The outside of a C14 mains plug guides an outlet's nose, gives the hand a grip for pulls of up to 50 N, and protects a 6.8 mm cable from kinking. From the mating face, it needs a recess 24 to 24.5 x 16 to 16.5 mm and 16.5 mm deep with two 5.1 mm bevelled corners, and it encloses a hard 21 x 12.6 mm pin carrier from 17.7 to 21.0 mm and a polyurethane block that tapers from 19.6 x 11.4 mm there to 9.4 mm square at 39.4 mm, through which a 60 N cable pull arrives. Three pins, 2 mm wide and 4 mm high, stand out of the carrier into the recess: the line pins 7 mm to either side of the cable's axis and 2 mm below it, the earth pin midway between them and 2 mm above the axis, on the side of the bevels. The plug has 31 x 22 mm of room and 70 mm of length in a dry cabinet, and the 200,000 a year are made in tools with two halves and one side core.

Soft PVC moulded over the finished insides gives shroud, grip and cable relief in one shot. The tool parts through the cable's axis, and the side core forms the recess.

- **Shroud:** 27.4 x 19.4 mm outside, which leaves walls of about 1.5 mm at the mouth.
- **Grip:** it narrows behind the shroud towards an 18.8 mm wide collar, so fingers have something to pull on.
- **Anchorage:** the PVC closes round the tapered block, which wedges in it under the cable's pull.
- **Relief:** it runs from 38 to 61 mm and tapers from 16 to 13 mm. Five slots, 1.2 mm wide and 4 mm apart, open alternately left and right, so the cable bends gradually. They stop at a 9 mm sleeve, which keeps 1.1 mm of PVC round the cable.
- **Release:** the slots widen outwards along the tool's pull, and the outside has 1 degree of draft on the shroud and collar.

The part in FreeCAD (millimetres):

```python
"""Plug body."""

import FreeCAD as App
import Part
from FreeCAD import Vector
import math

DRAFT, CORE_DRAFT, FACE_R = 1, 0.5, 0.4
POLE_PITCH, EARTH_OFFSET = 14, 4
POLE_Y, POLE_Z = POLE_PITCH / 2, EARTH_OFFSET / 2
PLUG_POLES = {"live": (POLE_Y, -POLE_Z), "neutral": (-POLE_Y, -POLE_Z), "earth": (0, POLE_Z)}
PIN_T, PIN_W, LINE_REACH = 2, 4, 12
RECESS_W, RECESS_H, RECESS_L, RECESS_BEVEL, RECESS_R = 24.25, 16.3, 16.5, 5.1, 2.2
CABLE_D = 6.8
PLUG_RELIEF = (38, 61, 16, 13)
SLOT_W, SLOT_DRAFT, TIP_R = 1.2, 2, 1.2
SLEEVE_D = 9  # floor of the slots
PLUG_SLOT_X, PLUG_SLOT_PITCH, PLUG_SLOTS, SLOT_LAP = 41, 4, 5, 0.5
SHROUD_W, SHROUD_H, SHROUD_L, SHROUD_BEVEL, SHROUD_R = 27.4, 19.4, 17, 5.8, 3.5
GRIP = [(18, 25.8, 19.4, 5.1), (21.4, 25.6, 19.3, 5), (24.8, 24.6, 19, 4.6), (28.2, 22.2, 18, 3.8), (31.6, 17.6, 16.4, 3), (35, 11.5, 15, 2.4)]
LABEL_X, LABEL_L, LABEL_W, FIELD_DEPTH = 21.5, 6, 13.5, 0.4
COLLAR_X, COLLAR_L, COLLAR_W, COLLAR_H, COLLAR_R = 36.3, 6.8, 18.8, 16.4, 3.2
PIN_R = 0.3
FLANGE_X = 19.2
CARRIER_X, CARRIER_T, CARRIER_W, CARRIER_H, CARRIER_BEVEL = 17.7, 3.3, 21, 12.6, 3
PLUG_INNER = [(CARRIER_X + CARRIER_T, 19.6, 11.4, 2.4), (27, 19.4, 11.4, 2.4), (30, 16.6, 10.6, 2.2), (33.5, 11.2, 9.6, 2), (39.4, 9.4, 9.4, 2)]
ANCHOR_L, CLAMP_L = 7, 14  # the cable runs on beyond the relief, through the mould's clamp
PLUG_JACKET_X = PLUG_INNER[-1][0] - ANCHOR_L


def across(shape, x):
    """Stand a shape drawn on XY across the x axis: its x, y, z become y, z, x."""
    shape.Placement = App.Placement(Vector(x, 0, 0), App.Rotation(Vector(1, 1, 1), 120))
    return shape


def rod(start, end, diameter):
    return Part.makeCylinder(diameter / 2, end - start, Vector(start, 0, 0), Vector(1, 0, 0))


def outline(corners, inset=0):
    """Wire on XY round convex, counterclockwise corners (x, y, radius), moved in by inset."""
    points = [Vector(u, v, 0) for u, v, _ in corners]
    bends = []
    for i, (_, _, radius) in enumerate(corners):
        before = (points[i] - points[i - 1]).normalize()
        after = (points[(i + 1) % len(points)] - points[i]).normalize()
        n1 = Vector(before.y, -before.x, 0)
        n2 = Vector(after.y, -after.x, 0)
        centre = points[i] - (n1 + n2) * (radius / (1 + n1.dot(n2)))
        reach = radius - inset
        middle = centre + (n1 + n2).normalize() * reach
        bends.append((centre + n1 * reach, middle, centre + n2 * reach))
    edges = []
    for i, (start, middle, end) in enumerate(bends):
        if corners[i][2]:
            edges.append(Part.Arc(start, middle, end).toShape())
        edges.append(Part.LineSegment(end, bends[(i + 1) % len(bends)][0]).toShape())
    return Part.Wire(edges)


def drafted(corners, length, taper):
    """Solid along z from the outline on XY, narrowing by the taper angle."""
    far = outline(corners, abs(length) * math.tan(math.radians(taper)))
    far.translate(Vector(0, 0, length))
    return Part.makeLoft([outline(corners), far], True, True)


def keyed(width, height, bevel, radius, draft=DRAFT):
    """Outline with two bevelled corners above and two round ones below; its sides lean in from the parting."""
    y, z, lean = width / 2, height / 2, math.tan(math.radians(draft))
    side = [
        (y - lean * z, -z, radius),
        *([(y, 0, 0)] if draft else []),
        (y - lean * (z - bevel), z - bevel, radius / 3),
        (y - bevel, z, radius / 3),
    ]
    return side + [(-u, v, r) for u, v, r in reversed(side)]


def rounded(width, height, radius):
    x, y = width / 2, height / 2
    return [(x, -y, radius), (x, y, radius), (-x, y, radius), (-x, -y, radius)]


def relief_slot(x, y):
    """Slot along y, widening upward from the parting."""
    low, high = y - (10 - SLOT_W) / 2, y + (10 - SLOT_W) / 2
    sections = []
    for z in (0, 10):
        r = SLOT_W / 2 + z * math.tan(math.radians(SLOT_DRAFT))
        a, b = Vector(x + r, low, z), Vector(x + r, high, z)
        c, d = Vector(x - r, high, z), Vector(x - r, low, z)
        sections.append(Part.Wire([
            Part.LineSegment(a, b).toShape(),
            Part.Arc(b, Vector(x, high + r, z), c).toShape(),
            Part.LineSegment(c, d).toShape(),
            Part.Arc(d, Vector(x, low - r, z), a).toShape(),
        ]))
    return Part.makeLoft(sections, True, True)


def relief():
    """Tapered flex relief along x; its slots stop on a sleeve round the cable."""
    start, end, root, tip = PLUG_RELIEF
    profile = outline([(start, 0, 0), (end, 0, 0), (end, CABLE_D / 2, 0), (end - 0.3, tip / 2, TIP_R), (start, root / 2, 0)])
    # open to both halves of the mould, from the parting at z = 0 outward
    slots = Part.makeCompound([
        relief_slot(PLUG_SLOT_X + k * PLUG_SLOT_PITCH, (5 - SLOT_LAP) * (1 if k % 2 else -1))
        for k in range(PLUG_SLOTS)
    ])
    return (
        Part.Face(profile)
        .revolve(Vector(0, 0, 0), Vector(1, 0, 0), 360)
        .cut(slots)
        .cut(slots.mirror(Vector(0, 0, 0), Vector(0, 0, 1)))
        .fuse(rod(start, end - 1, SLEEVE_D))
    )


def plug_shape():
    shroud = keyed(SHROUD_W, SHROUD_H, SHROUD_BEVEL, SHROUD_R)
    rows = [across(outline(keyed(w, h, bevel, SHROUD_R * w / SHROUD_W)), x) for x, w, h, bevel in GRIP]
    front = Part.makeLoft([across(outline(shroud), 0), across(outline(shroud), SHROUD_L), rows[0]], True, True)
    front = front.makeFillet(FACE_R, [e for e in front.Edges if e.BoundBox.XMax < 0.1])
    grip = Part.makeLoft(rows, True, False, False, 8)
    collar = drafted(rounded(COLLAR_L, COLLAR_W, COLLAR_R), COLLAR_H / 2, DRAFT)
    collar = collar.makeFillet(COLLAR_R - 0.4, [e for e in collar.Edges if e.BoundBox.ZMin > COLLAR_H / 2 - 0.1])
    collar = collar.fuse(collar.mirror(Vector(0, 0, 0), Vector(0, 0, 1)))
    collar.translate(Vector(COLLAR_X, 0, 0))
    label = drafted(rounded(LABEL_L, LABEL_W, 0.8), 1, -10)
    label.translate(Vector(LABEL_X, 0, SHROUD_H / 2 - FIELD_DEPTH))
    return front.fuse(grip).fuse(collar).fuse(relief()).cut(label)


def recess():
    """IEC 60320 C14: the standard's sizes hold at half the depth."""
    spread = RECESS_L * math.tan(math.radians(CORE_DRAFT))
    corners = keyed(RECESS_W + spread, RECESS_H + spread, RECESS_BEVEL, RECESS_R, draft=0)
    return across(drafted(corners, RECESS_L, CORE_DRAFT), 0)


def carrier_shape():
    corners = keyed(CARRIER_W, CARRIER_H, CARRIER_BEVEL, 1.5, draft=0)
    return across(drafted(corners, -CARRIER_T, DRAFT), CARRIER_X + CARRIER_T)


def plug_inner_shape():
    sections = [across(outline(keyed(w, h, bevel, bevel)), x) for x, w, h, bevel in PLUG_INNER]
    return Part.makeLoft(sections, True, True)


def plug_cable():
    return rod(PLUG_JACKET_X, PLUG_RELIEF[1] + CLAMP_L, CABLE_D)


def pin_blades():
    """The flat blades, from the recess through its floor into the carrier."""
    start = RECESS_L - LINE_REACH
    blades = []
    for y, z in PLUG_POLES.values():
        section = across(outline(rounded(PIN_T, PIN_W, PIN_R)), start)
        section.translate(Vector(0, y, z))
        blades.append(Part.Face(section).extrude(Vector(FLANGE_X - start, 0, 0)))
    return Part.makeCompound(blades)


result = (
    plug_shape()
    .cut(recess())
    .cut(carrier_shape())
    .cut(plug_inner_shape())
    .cut(plug_cable())
    .cut(pin_blades())
    .removeSplitter()
)
Part.show(result)
```
